- Houses the circuit board that runs a drone's pumps and sprayers; IP67 with its cover on.
- Datum: on the front face of an upright sheet-metal rack, 136 mm wide, at its centre line; x forward, y sideways, z up.
- Rack: clearance holes for 2.9 mm tapping screws at y = ±47, z = ±26, driven from behind through 2.5 mm of sheet. Pump leads come through 10 mm holes at y = ±35, z = 0.
- Board: 110 × 70 × 1.6 mm, from z = -32 to 38, with 3.2 mm holes at y = ±50, z = ±14.
- Cover: closes the front over a gasket, with six screws at (y, z) = (±61, -47), (±61.8, -4) and (±61, 39).
- Leads from above drop through two 16 mm grommets at x = 17.5, y = ±37. These and the pump leads' grommets are filled with silicone round their leads. A frame plate lies at z = 64.5.
- An M16 panel socket faces down at x = 17.5, y = 0.
- 4,000 a year.

The case is a tray that opens forward, so the board can be reached with the rack in place. I mould it in ASA for outdoor use. It measures 132 × 96 mm, which takes the board and the six cover screws and stays within the rack's width. At 31.5 mm depth, the top and bottom walls are wide enough for the 16 mm holes.

Watertightness decides the bosses. The board's screws go into posts that hold it 10 mm off the rack, and their holes stop 1.5 mm before the back. The rack's screws enter from behind into holes that end 1 mm below the boss's top. No screw opens a way in. The cover's posts are cored from behind, so the thick plastic doesn't sink.

Walls are 2.2 mm with 0.6° of draft. The lead and socket holes lie across the draw or need exact edges for their grommets, so they are drilled afterwards.

CAD program (build123d, mm):

```python
"""Spray hub case. Axes as in the brief, but the brief's datum lies at (174.5, 0, 192) here."""

import functools
import math
from collections import namedtuple
from build123d import *

CUT = Mode.SUBTRACT
UP = (0, 0, 1)
DOWN = (0, 0, -1)
FORE = (1, 0, 0)
SIDES = (1, -1)
PILOT = {2.2: 1.7, 2.9: 2.3, 3.5: 2.7, 4.2: 3.3}  # pilot holes of tapping screws
WALL = 2.2  # moulded covers


def cos(degrees):
    return math.cos(math.radians(degrees))


def tan(degrees):
    return math.tan(math.radians(degrees))


def pairs(*points):
    """Each point, and its twin across the x axis."""
    return [(p[0], side * p[1], *p[2:]) for p in points for side in SIDES]


def oblong(x0, x1, y0, y1, r=0):
    return [(x1, y0, r), (x1, y1, r), (x0, y1, r), (x0, y0, r)]


HUB_DOOR = (192, 37, 16)
SMALL_DOOR = 10
RACK_X = 174.5
HUB_CASE = oblong(-66, 66, 140, 236, 7)
HUB_CASE_FRONT = 206
HUB_CASE_SCREWS, HUB_COVER_SCREWS = pairs((166, 47), (218, 47)), pairs((145, 61), (188, 61.8), (231, 61))  # (z, y)
SPRAY_BOARD_X = 184.5
SPRAY_BOARD_SCREWS = pairs((178, 50), (206, 50))
PUMP_LEAD = (192, 35)
AUX_SOCKET_X = 192
AUX_SOCKET_D = 16


def path(points, radius=0, close=False):
    """Straights through the points, with an arc at each corner; radius is one figure, or one for each point."""
    points, count = [Vector(p) for p in points], len(points)
    radii, corners = radius if isinstance(radius, list) else [radius] * count, []
    for k, p in enumerate(points):
        if not radii[k] or not close and k in (0, count - 1):
            corners.append((p, None, p))
            continue
        a, b = (p - points[k - 1]).normalized(), (points[(k + 1) % count] - p).normalized()
        half = a.get_angle(b) / 2
        corners.append((p - a * radii[k] * tan(half), p + (b - a).normalized() * radii[k] * (1 / cos(half) - 1), p + b * radii[k] * tan(half)))
    edges = []
    for k, (start, mid, end) in enumerate(corners):
        if mid is not None:
            edges.append(Edge.make_three_point_arc(start, mid, end))
        if (close or k < count - 1) and (corners[(k + 1) % count][0] - end).length > 1e-6:
            edges.append(Edge.make_line(end, corners[(k + 1) % count][0]))
    return Wire(edges)


def outline(points, z=0, grow=0, on=Plane.XY):
    """A sketch from corners (x, y, radius), z above the plane, each side moved outward by grow."""
    if sum(p[0] * q[1] - q[0] * p[1] for p, q in zip(points, [*points[1:], points[0]])) < 0:
        points = points[::-1]
    flat, corners, radii = [Vector(p[0], p[1], z) for p in points], [], []
    for k, p in enumerate(flat):
        a, b = (p - flat[k - 1]).normalized(), (flat[(k + 1) % len(flat)] - p).normalized()
        corners.append(on.from_local_coords(p + (a + b).cross(Vector(UP)) * grow / (1 + a.dot(b))))
        radii.append(max(points[k][2] + math.copysign(1, a.cross(b).Z) * grow, 0.5) if points[k][2:] and points[k][2] else 0)
    return Face(path(corners, radii, close=True))


def drafted(points, z0, z1, draft=1, grow=0, on=Plane.XY):
    """The two sketches of a wall that narrows by its draft from z0 to z1."""
    return [outline(points, z0, grow, on), outline(points, z1, grow - abs(z1 - z0) * tan(draft), on)]


def section(points):
    """A half section (r, z) to revolve about z."""
    return outline(points, on=Plane.XZ)


def pegs(spots, d, z0, z1, draft=0.5, on=Plane.XY):
    """Round bosses or core pins, d across at z0."""
    def one(x, y):
        foot = Plane(on.from_local_coords((x, y, z0)), x_dir=on.x_dir, z_dir=on.z_dir * math.copysign(1, z1 - z0))
        return Solid.make_cone(d / 2, d / 2 - abs(z1 - z0) * tan(draft), abs(z1 - z0), foot) if draft else Solid.make_cylinder(d / 2, abs(z1 - z0), foot)
    return [one(*spot[:2]) for spot in spots]


def pilots(spots, size, z0, z1, on=Plane.XY):
    """Cored holes for tapping screws."""
    return pegs(spots, PILOT[size] + 0.1, z0, z1, 0.55, on)


Drill = namedtuple("Drill", "at along d depth tap tap_depth", defaults=(None, None))


def bores(holes):
    """What the drills and taps of a hole list take away."""
    cuts = []
    for h in holes:
        r, major = h.d / 2, (h.tap or 0) / 2
        steps = [(major, -1), (major, h.tap_depth), (r, h.tap_depth)] if h.tap else [(r, -1)]
        tool = Solid.revolve(section([(0, -1), *steps, (r, h.depth), (0, h.depth + r / tan(59))]), 360, Axis.Z)
        cuts.append(Plane(h.at, z_dir=h.along) * tool)
    return cuts


def upright_spots(spots):
    return [(y, z) for z, y in spots]


PUMP_LEADS = upright_spots(pairs(PUMP_LEAD))
HUB_CASE_HOLES = [*[Drill((x, y, HUB_CASE[1][1]), DOWN, d, 4) for x, y, d in pairs(HUB_DOOR)], Drill((AUX_SOCKET_X, 0, HUB_CASE[0][1]), UP, AUX_SOCKET_D + 0.2, 4),
                  *[Drill((RACK_X, y, z), FORE, SMALL_DOOR, 4) for y, z in PUMP_LEADS]]


@functools.cache
def hub_case_moulding():
    floor, posts, feet, stands = RACK_X + WALL, *(upright_spots(s) for s in (HUB_COVER_SCREWS, HUB_CASE_SCREWS, SPRAY_BOARD_SCREWS))
    with BuildPart() as case:
        loft(drafted(HUB_CASE, HUB_CASE_FRONT, RACK_X, 0.6, on=Plane.YZ))
        loft(drafted(HUB_CASE, HUB_CASE_FRONT, floor, 0.6, -WALL, Plane.YZ), mode=CUT)
        add(pegs(posts, 6.2, HUB_CASE_FRONT, floor, -0.55, Plane.YZ) + pegs(feet + stands, 6, SPRAY_BOARD_X, floor, -1, Plane.YZ))
        add(pilots(posts, 2.9, HUB_CASE_FRONT, floor + 7, Plane.YZ) + pegs(feet, PILOT[2.9], RACK_X, SPRAY_BOARD_X - 1, 0, Plane.YZ) + pegs(stands, PILOT[2.9], SPRAY_BOARD_X, RACK_X + 1.5, 0, Plane.YZ), mode=CUT)
        add(pegs(posts, 3, RACK_X, floor + 5, 1, Plane.YZ), mode=CUT)
    return case.part


blank = hub_case_moulding()
holes = HUB_CASE_HOLES

with BuildPart() as piece:
    add(blank)
    add(bores(holes), mode=CUT)

result = piece.part
```
